Gas leaving a battery must pass a porous PP disc, 12 mm across and 3 thick, which stops an outside flame. The piece wanted here holds that disc under a lid, seals its rim and keeps acid splashes off it. The lid offers a flat weld face, 16 mm across; from its middle a hollow spigot, 11.6 mm outside and 9.6 inside, projects 1.0 mm and ends on the disc's rim; the gas leaves through it. Below, the piece hangs in a cup with a 17 mm bore, whose conical floor is 11.7 mm under the weld face at 6 mm radius and drains at its centre. The cup's mouth, 4.3 mm under the weld face, opens into a chamber shared with two more cells. Their gas comes down round the piece; this cell's gas and spray come straight up from the drain. Two go in each battery, a million a year.

Disc and lid are welded to this piece, so it is moulded in PP like the disc. The seat is 11.8 mm across, 0.2 tight, with a lead-in above it; the tight rim is then welded all round. A ledge 1.1 mm wide carries the disc, whose top lies 1.0 below the weld face, where the spigot ends.

Spray rises from directly below, so the floor is shut. Gas enters by a window in the side, 5 × 3 mm, formed by a slide. The floor falls 7° toward it, so that acid that gets in runs out again. The slide's underside slopes 7° too, in line with the floor and out through the wall. A level one would cut a channel from the middle outward, 0.7 mm deep where it begins and 6.3 mm long, and some acid could stay in it.

A flange, 17 mm across and 1.2 thick, meets the lid. The whole piece is 10.2 mm high, which leaves more than 1 mm over the cup's cone, and its body tapers to 12.4 mm so that gas can pass.

The part in CadQuery (millimetres):

```python
"""Disc holder, upright on the z axis, with its weld face at z = 6.2."""

import math

import cadquery as cq

VENT_W = 48.5
THIN = 1.2
DISC_D = 12
DISC_T = 3
DISC_LAND = 1.2
HOLDER_D, HOLDER_TOP, DISC_TOP, DISC_GRIP, WINDOW_W, WINDOW_H = 17, 6.2, 5.2, 0.2, 5, 3


def holder_room():
    """The disc's tight seat with its lead-in, and the splash guard under it, whose shut floor falls to the window."""
    r, bore, seat = (DISC_D - DISC_GRIP) / 2, DISC_D / 2 - DISC_LAND, DISC_TOP - DISC_T
    room = (
        cq.Workplane("XZ")
        .polyline([(0, -WINDOW_H), (bore - 0.1, -WINDOW_H), (bore, seat), (r, seat), (r, DISC_TOP),
                   (r + 0.3, HOLDER_TOP), (0, HOLDER_TOP)])
        .close()
        .revolve(360, (0, 0, 0), (0, 1, 0))
    )
    floor = (
        cq.Workplane("XZ")
        .polyline([(r, -WINDOW_H), (-r, -WINDOW_H + 2 * r * math.tan(math.radians(7))), (-r, -WINDOW_H)])
        .close()
        .extrude(r, both=True)
    )
    return room.cut(floor)


def holder_window():
    """Its underside carries on the room's sloping floor, out through the wall."""
    r, fall = (DISC_D - DISC_GRIP) / 2, math.tan(math.radians(7))
    return (
        cq.Workplane("XZ", origin=(0, WINDOW_W / 2, 0))
        .polyline([(0, 0), (0, -WINDOW_H + r * fall), (VENT_W, -WINDOW_H + (r - VENT_W) * fall), (VENT_W, 0)])
        .close()
        .extrude(WINDOW_W)
    )


r, flange, bottom = DISC_D / 2 + THIN, HOLDER_TOP - THIN, -WINDOW_H - 1
holder = (
    cq.Workplane("XZ")
    .polyline([(0, bottom), (r - 1, bottom), (r + 0.2, flange), (HOLDER_D / 2, flange),
               (HOLDER_D / 2, HOLDER_TOP), (0, HOLDER_TOP)])
    .close()
    .revolve(360, (0, 0, 0), (0, 1, 0))
    .cut(holder_room())
    .cut(holder_window())
)

result = holder
```
